In a rotary selector valve a soft PTFE seal, 31 mm across, turns against a flat plate. It must be pressed evenly with 150 N, follow its own wear, and turn with the rotor. Design the part between rotor and seal.

Along the axis, from the rotor's front face: the seal's back is at 9 mm. A stack of disc springs, 18 mm outside, 8.2 bore and 5.5 high as fitted, stands on the rotor's face. The rotor has an 8 mm bore; the motor's shaft ends in it 9 mm behind that face. Two 3 mm pins, 11 mm either side of the axis, are to drive the seal; rotor and seal have holes for them. Torque is up to 1.2 N m. Salt water may weep past the seal. 1,200 a year.

PTFE creeps wherever it isn't backed, so the carrier is a disc as wide as the seal, 31 mm, and 3.5 thick, which fills the room between springs and seal. It is turned in stainless 316 and passivated, because salt water can reach it. Stainless 303 would be quicker to turn, but the sulphur that makes it cut freely also lets it pit, even when passivated, and a pitted stem can stick in its bore.

A stem on its back does two jobs. It centres the disc springs, and at 7.96 mm it slides in the rotor's 8 mm bore, so the springs can follow the seal as it wears. It is 11.5 long: 5.5 through the springs and 6 in the bore, with 3 left before the motor's shaft.

The pins are pressed into two reamed 3 mm holes and reach out on both sides, into rotor and seal. At 22 mm apart, 1.2 N m puts 55 N on each. They pass the springs' edge with 0.5 mm to spare. Stem and back are turned in one chucking and the face is then cut from the stem, which keeps it square to the axis.

The model, in CadQuery:

```python
"""Seal carrier, of stainless 316, passivated, since salt water can reach it. Backs the whole seal, and slides in the rotor. Six disc springs on its stem press it with 150 N, and still with 118 N when the raised lands on the seal's face, 0.3 mm high, are worn away. Its axis is z, which runs toward the seal; the rotor's front face is at z = 29."""

import cadquery as cq

PORT_R = 14
SEAL_PINS = [(-11, 0), (11, 0)]
PLAY = 0.04  # off the shaft of a running fit

SEAL_CARRIER_X = (23, 34.5, 38)
SEAL_LAND = 3
SEAL_D = 2 * PORT_R + SEAL_LAND

(start, back, face), stem = SEAL_CARRIER_X, 4 - PLAY / 2
carrier = (
    cq.Workplane("XY", origin=(0, 0, start))
    .circle(stem)
    .extrude(back - start)
    .faces("<Z")
    .chamfer(0.5)
    .faces(">Z")
    .workplane()
    .circle(SEAL_D / 2)
    .extrude(face - back)
    .faces(">Z")
    .workplane()
    .pushPoints(SEAL_PINS)
    .hole(3)
)

result = carrier
```
